- This panel closes the upper front of a cold saw's cabinet and carries the switch console. 150 are needed a year.
- Heights are from the console's underside, widths from the middle.
- The side walls' front edges, 3 mm thick, end 175 mm to each side; the panel fills the space between them, flush.
- Above lies a tray, underside at 481 mm, its front edge bent to 6 mm outside radius.
- Below, a chip drawer slides out; the top of its front is 3 mm under the datum.
- The console weighs about 15 kg and is put on from the front with four M6 screws, 150 mm to each side, at 111 and 462 mm.
- Four cable glands, already fitted in the console's back, reach through the panel 145 mm to each side, at 39 and 79 mm. They measure up to 28 mm over corners.
- Behind, a chip chute 220 mm wide uses the panel as its fourth side.
- Coolant runs down inside the chute.

The panel joins two side walls, hangs the console and shuts the chip chute, all in one plane. So it stays a flat 3 mm plate of S235, as thick as the wall edges that it is welded to, cut by laser and not bent.

It is 350 mm wide and 481.8 mm high. The extra 0.8 mm over the tray's underside brings its inner edge up to the tray's rounded bend. The lower edge is level with the console's underside and leaves 3 mm over the drawer.

The four console holes are 8 mm, for the collars of M6 weld nuts on the inside. The console is then screwed on from the front, and nobody has to hold a nut high up behind the panel.

The gland holes are 34 mm. A gland of 28 mm over corners passes with 3 mm all round, so the console can be wired first and hung afterwards. These holes begin 128 mm from the middle, 18 mm outside the chute, and stay out of the coolant.

CAD program (FreeCAD, mm):

```python
"""Cabinet front.

It is drawn in its place in the machine: z = 0 is the floor, the console's underside lies at SEAM_Z, and the outer face looks to -x."""

import FreeCAD as App
import Part
from FreeCAD import Vector

FRONT = -390
PLATE = 3
TRAY_Z = 1022
WALL_TOP = TRAY_Z + 0.8  # where the walls meet the tray's bends
OPENING = 175
SEAM_Z = 541
CONSOLE_SCREWS = [(y, z) for y in (-150, 150) for z in (652, 1003)]
GLANDS = [(y, z) for y in (-145, 145) for z in (580, 620)]
PX = Vector(1, 0, 0)

WELD_NUTS = {4: (6, 9, 3.5), 5: (7, 10, 4), 6: (8, 11, 5), 10: (12.5, 17, 8)}  # DIN 929: hole, across flats, height
NUT_HOLE = {d: sizes[0] for d, sizes in WELD_NUTS.items()}


def drill(shape, points, way, d, depth):
    return shape.cut([Part.makeCylinder(d / 2, depth, p, way) for p in points])


front = Part.makeBox(PLATE, 2 * OPENING, WALL_TOP - SEAM_Z, Vector(FRONT, -OPENING, SEAM_Z))
front = drill(front, [Vector(FRONT, y, z) for y, z in CONSOLE_SCREWS], PX, NUT_HOLE[6], PLATE)
front = drill(front, [Vector(FRONT, y, z) for y, z in GLANDS], PX, 34, PLATE)

result = front
Part.show(result)
```
